This is the last piece of a robot arm, the one grippers are bolted to. Heights in mm from the tool face into the arm; angles from the gripper's locating pin.

- Gripper side: ISO 9409-1-50-4-M6, with pilot Ø63 h8, recess Ø31.5 H7, four M6 threads on Ø50 at 45° and every 90° on, and a 6 H7 pin hole on the same circle.
- Arm side: a Ø76 collar with its end face at 11.5 and a Ø28 bore from there to 15.5. It has eight holes for M4 screws on Ø52, every 45° from 22.5°, and one for a 3 mm dowel at 180°.
- A loose light ring, Ø70 to Ø76, sits in the collar's edge and must be kept from falling out at 11.5.
- A circuit board's underside lies at 20, with two M3 screws 10 from the axis at ±90°.
- Payload 5 kg; peak moment 33 N m in any direction.
- Dust must not pass through. 300 a year.

The standard fixes the gripper's side; the work is to fit the arm's side behind it without breaking through. The plate is turned from 6061-T6 bar, drilled from both faces, polished and plated.

The pilot is 10.3 high. Above it a rim, 1.2 thick and Ø76, closes the collar and traps the light ring. A Ø27.96 boss centres the plate in the collar's bore, and the dowel sets its angle.

Between tool face and collar there are 11.5 mm. The M6 threads are 8.5 deep and their holes end flat at 10.5, so 1 mm stays closed against dust. An ordinary Ø5 drill can't finish them: at full width to that depth, its 1.5 mm point would reach 12 and break through. So it stops with its point at 10.5, and a flat end mill squares the bottom. The M4 screws come from inside at the half angles, about 5 mm of metal away from the M6 holes. A 33 N m tilting moment is worst across a diagonal, where it loads an M6 screw with 33 / (2 × 0.025) = 660 N, which is light for that thread.

Two 4.5 mm standoffs, milled from the same piece, carry the board at 20.

The part in CadQuery (millimetres):

```python
"""Tool plate. Z points into the arm and the tool face lies at z = -45, so a height from the tool face is z + 45."""

import math
import cadquery as cq

SLIP = 0.02
LEAD, BREAK = 0.5, 0.3  # lead-in and edge chamfers
REAM_STOCK, REAM_ROOM = 0.2, 0.6  # a blind dowel hole is drilled so much smaller and deeper
PITCH = {3: 0.5, 4: 0.7, 6: 1}


def spaced(count, first=0.0):
    return [first + 360 * k / count for k in range(count)]


class Circle:
    """A ring of screws or pins: its radius, their angles and diameter, and how deep their holes are tapped or reamed."""

    def __init__(self, r, angles, d, deep):
        self.r, self.angles, self.d, self.deep = r, angles, d, deep


class Tool:
    r, band, lip, face = 38, -33.5, -34.7, -45
    pilot_r, recess_r, recess, mouth = 31.5, 15.75, 6.5, (20, 1)
    holes = Circle(25, spaced(4, 45), 6, deep=8.5)
    pin = Circle(25, [0], 6, deep=6.5)
    floor, boss_r, board = -29.5, 14, -25
    screws = Circle(26, spaced(8, 22.5), 4, deep=7)
    dowel = Circle(26, [180], 3, deep=4.5)
    board_screws = Circle(10, spaced(2, 90), 3, deep=6)
    standoff_r = 3


def chamfered(corners):
    """An outline of (r, z) corners; a third number chamfers that corner."""
    points = []
    for k, (r, z, *size) in enumerate(corners):
        for other in (corners[k - 1], corners[(k + 1) % len(corners)]) if size else ():
            far = math.dist((r, z), other[:2])
            points.append((r + (other[0] - r) * size[0] / far, z + (other[1] - z) * size[0] / far))
        if not size:
            points.append((r, z))
    return points


def polar(r, angle):
    return r * math.cos(math.radians(angle)), r * math.sin(math.radians(angle))


def axial(ring, z):
    """Places on a hole circle at height z."""
    return cq.Workplane("XY", origin=(0, 0, z)).pushPoints([polar(ring.r, a) for a in ring.angles])


def bored(body, ring, z, d, deep, down=False):
    """Blind holes in a face that looks up, or down."""
    return body.cut(axial(ring, z).circle(d / 2).extrude(deep if down else -deep))


def drill_depth(ring):
    return ring.deep + 2 * PITCH[ring.d]


def tapped(body, ring, z, down=False):
    body = bored(body, ring, z, ring.d, ring.deep, down)
    return bored(body, ring, z, ring.d - PITCH[ring.d], drill_depth(ring), down)


def reamed(body, ring, z, down=False):
    body = bored(body, ring, z, ring.d, ring.deep, down)
    return bored(body, ring, z, ring.d - REAM_STOCK, ring.deep + REAM_ROOM, down)


t = Tool
top = [(t.boss_r - SLIP, t.floor, LEAD), (t.boss_r - SLIP, t.band), (t.r, t.band)]
face = [(t.r, t.lip, BREAK), (t.pilot_r, t.lip), (t.pilot_r, t.face, LEAD)]
recess = [(t.mouth[0], t.face, BREAK), (t.mouth[0], t.face + t.mouth[1]), (t.recess_r, t.face + t.mouth[1], BREAK), (t.recess_r, t.face + t.recess)]

part = (
    cq.Workplane("XZ")
    .polyline(chamfered([(0, t.floor), *top, *face, *recess, (0, t.face + t.recess)]))
    .close()
    .revolve(360, (0, 0, 0), (0, 1, 0))
)
part = part.union(axial(t.board_screws, t.floor).circle(t.standoff_r).extrude(t.board - t.floor))
part = tapped(part, t.holes, t.face, down=True)
part = reamed(part, t.pin, t.face, down=True)
part = tapped(part, t.screws, t.band)
part = tapped(part, t.board_screws, t.board)
part = reamed(part, t.dowel, t.band)

result = part
```
